- Links two parallel roller axles so that both drive at the same speed and in the same direction.
- Each axle has a 24-tooth gear: module 4, 20°, shifted -0.3, 56 mm wide. Measured from this part's axis, they lie 76.5 mm to either side and 15 mm higher, a centre distance of 78 mm.
- It passes 1,000 N m to the second axle at peak, in both directions, at about 19 rpm.
- Two needle bearings without inner rings, for a 40 mm shaft and 20 mm wide, sit in blind seats that face each other. The seats' floors are 113.8 mm apart, and the axle gears' teeth lie midway between them.
- The housing's pocket is 72.8 mm across. Grease for life, nothing to adjust.
- Yearly need: 60.

A centre distance of 78 mm leaves 15 teeth, shifted +0.3 to match the partners. As an idler it reverses the motion twice, so both axles turn the same way at 1:1.

Each mesh carries 1,000 / 0.048 = 20.8 kN. With the teeth's separating forces, the two meshes put about 44 kN on the shaft in the worse direction, or 22 kN on each bearing. Where the journal meets the teeth, that bends it to 22 kN × 18.9 mm / 6,283 mm³ = 66 MPa.

Gear and shaft are one piece of 16MnCr5, because the needles run straight on the journals and need the same hard skin as the teeth. It is turned, hobbed, case-hardened, and ground on the journals between 60° centres, which stay in both ends. The teeth are 56 mm wide and 70.4 mm across the tips. The shaft is 113.4 mm long, so it floats by 0.2 mm at each end against the seats' floors. It is the same from both ends and can't go in the wrong way round.

CAD program (CadQuery, mm):

```python
"""Coupling gear."""

import math
import cadquery as cq

LEAD_IN = 0.5  # chamfer at seats, bores and shaft ends
SLOW_MODULE = 4
COUPLING_TEETH = 15
SLOW_W = 56
SHIFT = 0.3
BACKLASH = 0.2
HOB_CORNER = 0.2
DRIVE_X = 372  # middle of a cassette
ROLLER_W = 80
BEARING_W = 22
SLEEVE_W = 28
LIP_T = 2
ROLLER_PITCH = ROLLER_W + SLEEVE_W
ROLLER_GAP = (SLEEVE_W - BEARING_W - LIP_T) / 2  # beside each roller, for the plates' and the weldment's scatter
INNER_T = 23.5
ROLLER_X = [DRIVE_X + k * ROLLER_PITCH for k in (-1, 0, 1)]
STACK_IN = ROLLER_X[0] - ROLLER_W / 2
GEARBOX_X = STACK_IN - ROLLER_GAP
CASSETTE_IN = GEARBOX_X - INNER_T
JOURNAL_D = 40
NEEDLE_W = 20
JOURNAL_PLAY = 0.01
END_PLAY = 0.2
CENTRE = 4
THRUST_T = 8.75
THRUST_PLAY = 0.3
CASE_ROOM = SLOW_W + 2 * THRUST_T + THRUST_PLAY
CASE_X = CASSETTE_IN - CASE_ROOM
SLOW_X = CASSETTE_IN - THRUST_T - THRUST_PLAY / 2 - SLOW_W  # inboard face of the teeth
CASE_SEAT_X = CASE_X - NEEDLE_W
SHAFT_END = CASSETTE_IN + NEEDLE_W - END_PLAY


def tip_radius(module, teeth, shift=0):
    return module * (teeth / 2 + 1 + shift)


def turned(x, y, angle):
    """The point (x, y), turned about the origin by an angle in radians."""
    return (x * math.cos(angle) - y * math.sin(angle), x * math.sin(angle) + y * math.cos(angle))


def tooth_gaps(z0, z1, module, teeth, shift=0):
    """The gaps of a spur gear with 20 degree involute flanks, and the root fillets that the hob's rounded corners leave."""
    pressure, pitch, corner = math.radians(20), module * teeth / 2, HOB_CORNER * module
    base, root, out = pitch * math.cos(pressure), pitch - (1.25 - shift) * module, tip_radius(module, teeth, shift) + 0.3
    half_tooth = (math.pi / 2 + 2 * shift * math.tan(pressure) - BACKLASH / module) / teeth + math.tan(pressure) - pressure
    half_land = (math.pi / 4 - 1.25 * math.tan(pressure)) * module - corner * (1 - math.sin(pressure)) / math.cos(pressure) + BACKLASH / 2

    def flank(r):
        roll = math.acos(base / r)
        return turned(r, 0, math.pi / teeth - half_tooth + math.tan(roll) - roll)

    def trochoid(slope):
        travel = (pitch - root - corner) / math.tan(slope)
        return turned(root + corner * (1 - math.sin(slope)), travel + corner * math.cos(slope), (half_land - travel) / pitch)

    rounding = [trochoid(math.radians(slope)) for slope in (90, 65, 45, 32, 25, 20)]
    start = max(base, math.hypot(*rounding[-1]))
    side = [rounding[-1], *[flank(start + (out - start) * (k / 5) ** 1.5) for k in range(1, 6)]]
    low_rounding = [(x, -y) for x, y in reversed(rounding)]
    low_side = [(x, -y) for x, y in reversed(side)]
    gap = (
        cq.Workplane("XY", origin=(0, 0, z0))
        .moveTo(*low_rounding[-1])
        .threePointArc((root, 0), rounding[0])
        .spline(rounding[1:], includeCurrent=True)
        .spline(side[1:], includeCurrent=True)
        .lineTo(out + module, 0)
        .lineTo(*low_side[0])
        .spline(low_side[1:], includeCurrent=True)
        .spline(low_rounding[1:], includeCurrent=True)
        .close()
        .extrude(z1 - z0)
        .val()
    )
    return cq.Workplane("XY").polarArray(0, 180 / teeth, 360, teeth).eachpoint(lambda loc: gap.moved(loc))


COUPLING_GEAR = (SLOW_MODULE, COUPLING_TEETH, SHIFT)
JOURNAL_R = (JOURNAL_D - JOURNAL_PLAY) / 2
COUPLING_X = CASE_SEAT_X + END_PLAY
COUPLING_L = SHAFT_END - COUPLING_X
COUPLING_TEETH_AT = (SLOW_X - COUPLING_X, SLOW_X - COUPLING_X + SLOW_W)


def gear_blank(r, length, gear, teeth_at):
    """The outside of a shaft of radius r from end to end, with a gear where its teeth lie."""
    tip, (z0, z1) = tip_radius(*gear), teeth_at
    rim = [(r, z0), (tip - 1, z0), (tip, z0 + 1), (tip, z1 - 1), (tip - 1, z1), (r, z1)]
    return [(r - LEAD_IN, 0), (r, LEAD_IN), *rim, (r, length - LEAD_IN), (r - LEAD_IN, length)]


COUPLING_BLANK = gear_blank(JOURNAL_R, COUPLING_L, COUPLING_GEAR, COUPLING_TEETH_AT)


def centred(blank):
    """A blank's whole profile, with a 60 degree centre in each end."""
    r, length = CENTRE * math.tan(math.radians(30)), blank[-1][1]
    return [(0, CENTRE), (r, 0), *blank, (r, length), (0, length - CENTRE)]


result = (
    cq.Workplane("XZ")
    .polyline(centred(COUPLING_BLANK))
    .close()
    .revolve(360, (0, 0), (0, 1))
    .cut(tooth_gaps(*COUPLING_TEETH_AT, *COUPLING_GEAR))
)
```
